At the output of a robot's wrist joint this piece holds a thin tube that guards the wires, and turns with it inside a fast hollow shaft that clears the tube by only 0.5 mm. The tube's far end runs in a small ball bearing in that shaft and carries the encoder ring that reads the joint's angle, so the tube may not slip in the hub. The output flange, whose outer face is the datum, has a recess 28 mm wide and 3 mm deep (within 0.25 mm by its drawing), then a 14 mm bore to 10.7 mm, and four M2 threads on a 20 mm circle; the next part of the arm seats flat on that face. The tube has a 9.04 mm end that starts 4 mm in and a 7 mm bore, a rubber wire sleeve with a 10 mm head and a 7.4 mm shank 1.6 mm long plugs in from outside (the head is 1 mm thick at its rim, then tapers to a 4.8 mm neck that stands 2.7 mm out of the datum face, in the next part's opening), loads are only the wires' pull and twist and the bearing's slight drag, and the yearly need is 4,500.

With 0.5 mm to spare round the tube, alignment matters more than strength. The hub has a long boss, 13.96 mm in the flange's 14 mm bore, and the tube is pressed 6.7 mm deep into a 9 mm bore inside it. It is turned from 6061 bar, which keeps boss and bore on one axis, then drilled.

The hub may not stand above the datum, since the next part seats there. The 27.6 mm plate is 2.6 mm thick in the 3 mm recess, and its four M2 screws are countersunk. A 3 mm plate would leave nothing for tolerances: 0.1 mm too thick in a recess 0.25 mm too shallow, it would stand 0.35 mm above the datum, and the next part would no longer seat flat. At 2.6 mm the same errors leave the plate 0.05 mm below the datum. Across, the plate is 0.4 mm smaller than the recess so that only the boss centres it.

From outside, a recess 10.4 mm wide and 1.6 mm deep takes the sleeve's head. Behind it a 7 mm bore, 2 mm long, squeezes the shank, and its inner end is the shoulder that stops the tube.

CAD program (CadQuery, mm):

```python
"""Small wire hub.

Z is the joint's axis and points into the joint. The datum, the output flange's outer face, lies at z = -60.
"""

import cadquery as cq

WRIST_OFFSET = 102.5
CLEAR = {2: 2.4, 2.5: 2.9, 3: 3.4, 4: 4.5, 8: 9}
COUNTERSINK = 2.2
SLIP = 0.04  # off a spigot
FREE = 0.4  # off a diameter that must not centre
LEAD = 0.5  # lead-in chamfer
BREAK = 0.3
FLANGE_LIP = 1
HUB_PLATE = 3  # from the datum to the plate's inner face
HUB_SINK = 0.4  # from the datum to the plate's outer face, which may not stand above it
HUB_SCREW = 2
SLEEVE_HEAD = 2  # from the datum to the floor of the sleeve's recess
SLEEVE_SHANK = 1.6
SLEEVE_RIM = 1.5
SEAL_WIDTH = 4
FLANGE_PILOT = 3.5

port, register_depth, gap = 48, 5.5, 6
tube, tube_bore, tube_bearing = 10, 7, (9, 14, 4.5)
hub, hub_circle = 28, 20

# stations along the axis
mate = port - WRIST_OFFSET
face = mate - register_depth
ring = mate + FLANGE_LIP + gap
out = ring - 1
pilot_end = out + FLANGE_PILOT
hub_end = pilot_end - SEAL_WIDTH - BREAK
tube_start = face + SLEEVE_HEAD + SLEEVE_SHANK + 0.4

hub_boss = tube + 4
head, boss, seat = tube_bore + 2 * SLEEVE_RIM + FREE, hub_boss - SLIP, tube_bearing[0]

# plate and boss
body = (
    cq.Workplane("XY", origin=(0, 0, face + HUB_SINK))
    .circle((hub - FREE) / 2)
    .extrude(HUB_PLATE - HUB_SINK)
    .faces("<Z").chamfer(BREAK)
    .faces(">Z").chamfer(LEAD)
    .faces(">Z").workplane()
    .circle(boss / 2)
    .extrude(hub_end - face - HUB_PLATE)
    .faces(">Z").chamfer(LEAD)
)

# bore with the bearing's seat, and the sleeve's recess
body = (
    body.faces(">Z").workplane()
    .cboreHole(tube_bore, seat, hub_end - tube_start)
    .faces("<Z").workplane()
    .hole(head, SLEEVE_HEAD - HUB_SINK)
    .faces(">Z").edges(cq.selectors.RadiusNthSelector(0)).chamfer(BREAK)
    .faces("<Z").edges(cq.selectors.RadiusNthSelector(0)).chamfer(BREAK)
)

# countersunk screw holes
result = (
    body.faces("<Z").workplane()
    .polarArray(hub_circle / 2, 0, 360, 4)
    .cskHole(CLEAR[HUB_SCREW], COUNTERSINK * HUB_SCREW, 90, depth=HUB_PLATE)
)
```
